The front covers of a circuit breaker need something to be screwed to along their lower edge, between the breaker's two steel side cheeks.

x is measured from the breaker's middle, z from the cradle's floor, and depth back from the covers' rear edge.

- Cheeks: inner faces at x ±235, each with a 5.5 mm hole at depth 20, z 59, for an M5 screw from outside.
- Covers: three M5 screws from the front at x -224.5, -109.5 and 224.5, all at z 59. The covers' rear edges rest at depth 0.
- Nobody can hold a nut behind any of these screws.
- Room: z 46 to 70 at the front.
- Load: the covers' weight, under 20 N.
- Indoors; visible when the covers are off.
- 1,200 a year.

Five screw points in three planes, and hardly any load: a strip of 2.5 mm DC01 sheet with both ends bent back does it. It is laser-cut flat, bent twice and powder-coated black.

The strip is 470 mm wide outside, so its ends lie against the cheeks. They reach 30 mm back, which leaves 10 mm of metal behind the cheek screws' centres.

All five holes are 6.4 mm, for M5 self-clinching nuts pressed in before assembly, because nobody can reach behind. The two at x ±224.5 end only 2.3 mm from where the bends begin, and bending would pull them oval, so they are left out of the flat blank and drilled between bending and coating. The strip is 14 mm high: the nuts are 8.7 mm across and keep 2.6 mm of sheet above and below. Standing on edge, it sags by less than 0.4 mm under 20 N at its middle (F L³ / 48 E I, with I = 2.5 × 14³ / 12). It stays between z 52 and 66, well inside its room.

The part in OpenSCAD (millimetres):

```openscad
// Sill. x and z are the brief's; y is its depth plus 60, so the covers' rear edges rest at y = 60.

$fn = 96;

SIDES = [1, -1];  // right, left
CLINCH_HOLE = 6.4;  // for self-clinching M5 nuts
PANEL_X = 57.5;
CASE_X = 235;
BRIDGE_Y = 60;
SILL_SCREW = [80, 59];  // y, z
COVER_SCREWS = [for (s = SIDES) [PANEL_X + s * 167, 59]];  // x, z
PANEL_SCREW = [-224.5, 59];
LOWER_NUTS = concat(COVER_SCREWS, [PANEL_SCREW]);

thickness = 2.5;
inside = thickness;  // inside bend radius
outside = inside + thickness;
width = 14;
flange_y = 90;  // free edge of the flanges
eps = 0.01;

// Area within a bend radius r, open side at y = top
module trough(r, top) {
    x = CASE_X - outside;
    y = BRIDGE_Y + outside;
    hull() {
        for (s = SIDES)
            translate([s * x, y]) circle(r);
        translate([-x - r, y]) square([2 * (x + r), top - y]);
    }
}

// Bent sheet
module folded() {
    translate([0, 0, SILL_SCREW[1] - width / 2])
        linear_extrude(width)
            difference() {
                trough(outside, flange_y);
                trough(inside, flange_y + eps);
            }
}

difference() {
    folded();

    for (p = LOWER_NUTS)
        translate([p[0], BRIDGE_Y - eps, p[1]])
            rotate([-90, 0, 0])
                cylinder(d = CLINCH_HOLE, h = thickness + 2 * eps);

    translate([-CASE_X - eps, SILL_SCREW[0], SILL_SCREW[1]])
        rotate([0, 90, 0])
            cylinder(d = CLINCH_HOLE, h = 2 * (CASE_X + eps));
}
```
